A drone's rear arm folds at a hinge whose two flat faces must be drawn hard together for flight. This part does that. z = 0 is the joint plane, z runs out along the arm.

- Fixed side: M48 x 1.5 outside thread from z = 0 to -10, a groove to -12.5, then plain 48 mm to z = -22.
- Arm side: a 45 mm flange whose back is at z = 8, then a 40 mm tube. Rivet heads stand on the tube from z = 38.
- It must pull with 7.5 kN, to keep the faces shut at 100 N m of bending.
- Vibration must not loosen it.
- Unscrewed, it stays on the tube, clear of the joint plane.
- The crew has a 52-55 hook spanner and hex keys. Grease is allowed.
- Dust and spray.
- 400 are needed each year.

A closed union nut pulls evenly all round, and its own pinch band keeps it from turning. I machine both from one piece of 6061-T6.

The nut is 53 mm across. A 3 mm shoulder bears on the flange: 7.5 kN over its 45 mm circle is 18 MPa in shear. With greased threads, about 45 N m on the spanner should give that pull. Two notches, 6 mm wide and 2 mm deep, take the hook.

The band lies behind the thread and grips the plain 48 mm part. A cross slit frees it from the nut over half the circumference, so an M4 screw can close it without distorting the thread. A shoulder on the lug holds the lock nut, and one key is enough.

The collar is 31 mm long. Drawn back to the rivet heads, it clears the joint plane by more than 5 mm. Its 40.4 mm neck slides on the tube but can't pass the rivets.

The model, in FreeCAD:

```python
"""Arm collar. A closed union nut, M48 x 1.5, greased: 45 N m draw the faces together with 7.5 kN, and they stay shut to 100 N m. Its pinch band grips the plain stub, and only keeps it from turning."""

import FreeCAD as App
import Part
from FreeCAD import Vector
from math import hypot

SIDES = (-1, 1)
CLEAR = {3: 3.4, 4: 4.5, 6: 6.6}  # clearance holes
LEAD_IN = 0.4
STUB_D = 48
FLANGE_T = 8
COLLAR_D = 53
COLLAR_Z = (-20, 11)
COLLAR_BORES = (45.2, 40.4)
COLLAR_RELIEF = 2.5
COLLAR_THREAD, BAND_TOP, BAND_BORE, SLIT = -9, -10.5, 48.2, 2  # a cross slit parts the pinch band from the nut over half the way round
COLLAR_LUG, LUG_SEATS, COLLAR_SCREW = (18, 34), (14, 25.9), (-29.5, (COLLAR_Z[0] + BAND_TOP) / 2)  # width and reach; the seat's shoulder keeps the lock nut from turning
HOOK_NOTCH = (6, 2, 7)  # width, depth, length: for a hook spanner DIN 1810 A 52-55


def turned(profile):
    """Revolves corners (diameter, z) about z."""
    points = [Vector(d / 2, 0, z) for d, z in profile]
    return Part.Face(Part.makePolygon(points + points[:1])).revolve(Vector(0, 0, 0), Vector(0, 0, 1), 360)


def block(xs, ys, zs):
    """A box between limits."""
    return Part.makeBox(xs[1] - xs[0], ys[1] - ys[0], zs[1] - zs[0], Vector(xs[0], ys[0], zs[0]))


def span(size, middle=0):
    return middle - size / 2, middle + size / 2


def collar_band():
    """The pinch band; its lugs point to -x."""
    mouth = COLLAR_Z[0]
    ring = Part.makeCylinder(COLLAR_D / 2, BAND_TOP - mouth, Vector(0, 0, mouth))
    lugs = block((-COLLAR_LUG[1], 0), span(COLLAR_LUG[0]), (mouth, BAND_TOP))
    band = ring.fuse(lugs).removeSplitter()
    corners = [e for e in band.Edges
               if abs(hypot(e.CenterOfMass.x, e.CenterOfMass.y) - COLLAR_D / 2) < 0.01 and e.CenterOfMass.x < 0]
    return band.makeFillet(4.2, corners)


def collar_blank():
    (mouth, top), (guide, neck) = COLLAR_Z, COLLAR_BORES
    nut = Part.makeCylinder(COLLAR_D / 2, top - BAND_TOP, Vector(0, 0, BAND_TOP))
    bore = turned([(0, mouth), (BAND_BORE + 2 * LEAD_IN, mouth), (BAND_BORE, mouth + LEAD_IN), (BAND_BORE, COLLAR_THREAD - (BAND_BORE - STUB_D) / 2), (STUB_D, COLLAR_THREAD),
                   (STUB_D, COLLAR_RELIEF), (guide, COLLAR_RELIEF), (guide, FLANGE_T), (neck, FLANGE_T), (neck, top), (0, top)])
    return nut.fuse(collar_band()).removeSplitter().cut(bore)


def hook_notch(s):
    """A round-ended notch, open at the top, on side s."""
    width, depth, length = HOOK_NOTCH
    r, y, top = width / 2, s * (COLLAR_D / 2 - depth), COLLAR_Z[1]
    z = top - length + r
    arc = Part.Arc(Vector(-r, y, z), Vector(0, y, z - r), Vector(r, y, z)).toShape()
    sides = Part.makePolygon([Vector(r, y, z), Vector(r, y, top + 1), Vector(-r, y, top + 1), Vector(-r, y, z)])
    return Part.Face(Part.Wire([arc] + sides.Edges)).extrude(Vector(0, s * 2 * depth, 0))


mouth, top = COLLAR_Z
collar = collar_blank()
collar = collar.cut(block((-COLLAR_D, 0), span(2 * COLLAR_D), (BAND_TOP, COLLAR_THREAD)))
collar = collar.cut(block((-COLLAR_D, 0), span(SLIT), (mouth, BAND_TOP)))
collar = collar.cut(Part.makeCylinder(CLEAR[4] / 2, COLLAR_LUG[0], Vector(COLLAR_SCREW[0], -COLLAR_LUG[0] / 2, COLLAR_SCREW[1]), Vector(0, 1, 0)))
for s in SIDES:
    collar = collar.cut(block((-COLLAR_D, -LUG_SEATS[1]), sorted((s * LUG_SEATS[0] / 2, s * COLLAR_D)), (mouth, BAND_TOP)))
    collar = collar.cut(hook_notch(s))

result = collar.removeSplitter()
Part.show(result)
```
